A small check valve sits in the hose that feeds an atomiser, and at present it would swing free. Hold it to the hanger beside it.

The hanger is an upright 30 mm aluminium tube. The valve is a 16 mm plastic cylinder, 82 mm long and 18 g, standing parallel to it with the axes 38 mm apart. Both can be entered from an end before the hoses are connected. The valve must not slip or rattle in flight, and a mechanic should be able to move it by hand without tools. The load is the valve's weight at 2 g, under 1 N, plus the odd tug on the hose. It lives in spray and sunlight. We use 800 a year.

Two stretchy rings joined by a web hold both parts with no screw. TPU is elastic enough to be pushed on by hand and grips well, and one small moulding does the whole job.

Each bore is 3 per cent smaller than what it holds: 29.1 mm for the 30 mm tube and 15.5 mm for the 16 mm valve. That stretch provides the grip. The rings are closed rather than open hooks, since both parts can enter from an end and a closed ring can't be tugged off sideways.

The ring walls are just under 3 mm. A 4 mm web along the line of centres bridges the 15 mm gap between tube and valve and keeps the axes 38 mm apart. A height of 10 mm is enough to keep the light valve upright. With one constant section throughout, the part draws straight out of a simple mould.

CAD program (FreeCAD, mm):

```python
"""Valve clip."""

import FreeCAD as App
import Part
from FreeCAD import Vector

STALK_D = 30
VALVE_X = 38
VALVE_D = 16
VALVE_CLIP_H = 10

valve_at = Vector(VALVE_X, 0, 0)

clip = Part.makeCylinder((STALK_D + 5) / 2, VALVE_CLIP_H)
clip = clip.multiFuse([
    Part.makeCylinder((VALVE_D + 5) / 2, VALVE_CLIP_H, valve_at),
    Part.makeBox(VALVE_X, 4, VALVE_CLIP_H, Vector(0, -2, 0)),
]).removeSplitter()
clip = clip.cut(Part.makeCylinder(0.97 * STALK_D / 2, VALVE_CLIP_H))
clip = clip.cut(Part.makeCylinder(0.97 * VALVE_D / 2, VALVE_CLIP_H, valve_at))

result = clip.removeSplitter()
Part.show(result)
```
